Cables and hoses on a band saw run in bundles from 5 to 33 mm thick, and at 28 places on its steelwork a bundle has to be held by one or two cable ties; at 150 machines a year that makes 4,200 anchors. Each anchor stands on flat, unpainted steel, from 2 mm cabinet sheet to a 40 mm plate; one sits on the 12 mm wide edge of a rib, and in a cable tray two stand side by side at 30 mm centres. Some of the lines flex as the saw swings and lifts, among chips and cutting fluid, so the anchor must not cut into a tie or a jacket.

A tie needs an opening to pass through and a smooth bar to pull against. I fold a strip of 2 mm DC01 sheet, 16 mm wide, into a bridge 64 mm long and 18 mm high. Laser cutting and four bends suit 4,200 a year without a die.

The opening is 24 mm wide and 16 mm high, so two ties fit next to each other and can be threaded after painting. The bundle lies along the top, whose ends are rounded to 4 mm by the bends.

Both feet point outward, where a welding torch reaches them, and each has 16 x 16 mm of flat contact. On the rib's edge that shrinks to 16 x 12 mm, with 2 mm of foot over each side, so there the weld runs across the foot's end. At 2 mm they match the thinnest sheet they are welded to.

The 16 mm width leaves 14 mm between two bridges in the tray. Tumbling before welding takes the sharp edges off, since ties and jackets bear on them.

CAD program (build123d, mm):

```python
"""Tie bridge."""

import math
from build123d import *

SHEET = 2
BRIDGE_L, BRIDGE_W, BRIDGE_H, BRIDGE_SPAN = 64, 16, 18, 24  # a welded bridge for a cable tie
Y = Vector(0, 1, 0)
Z = Vector(0, 0, 1)


def sketch(points):
    """A face through corners (x, y) or (x, y, radius)."""
    spots, runs = [Vector(*p[:2]) for p in points], []
    for k, p in enumerate(points):
        here, r = spots[k], p[2] if len(p) > 2 else 0
        a, b = (spots[k - 1] - here).normalized(), (spots[(k + 1) % len(spots)] - here).normalized()
        half = math.radians(a.get_angle(b)) / 2
        runs.append([here + a * r / math.tan(half), here + (a + b).normalized() * (r / math.sin(half) - r), here + b * r / math.tan(half)] if r else [here])
    edges = []
    for run, following in zip(runs, runs[1:] + runs[:1]):
        if len(run) > 1:
            edges.append(Edge.make_three_point_arc(*run))
        if (following[0] - run[-1]).length > 1e-6:
            edges.append(Edge.make_line(run[-1], following[0]))
    return Face(Wire(edges))


def shifted(before, here, after, first, second):
    """The corner at here, once the sides that meet there have moved to their left by first and second."""
    a, b = (Vector(*here[:2]) - Vector(*before[:2])).normalized(), (Vector(*after[:2]) - Vector(*here[:2])).normalized()
    spot = Vector(*here[:2]) + (b * first - a * second) / a.cross(b).Z
    return spot.X, spot.Y


def bent(line, t):
    """The section of a sheet that lies to the left of line, bent to an inside radius of its thickness."""
    def end(p, a, b):
        spot = Vector(*p) + Z.cross(Vector(*b) - Vector(*a)).normalized() * t
        return spot.X, spot.Y

    near, far = [line[0]], [end(line[0], *line[:2])]
    for a, b, c in zip(line, line[1:], line[2:]):
        left = (Vector(*b) - Vector(*a)).cross(Vector(*c) - Vector(*b)).Z > 0
        near.append((*b, 2 * t if left else t))
        far.append((*shifted(a, b, c, t, t), t if left else 2 * t))
    return [*near, line[-1], end(line[-1], *line[-2:]), *far[::-1]]


def pad_y(points, y0, y1, mode=Mode.ADD):
    """Extrudes an outline in (x, z) from y0 to y1."""
    extrude(Plane.XZ.offset(-y0) * sketch(points), y1 - y0, dir=Y, mode=mode)


side = [(BRIDGE_SPAN / 2, BRIDGE_H - SHEET), (BRIDGE_SPAN / 2, 0), (BRIDGE_L / 2, 0)]
with BuildPart() as bridge:
    pad_y(bent([(-x, z) for x, z in side[::-1]] + side, SHEET), -BRIDGE_W / 2, BRIDGE_W / 2)

result = bridge.part
```
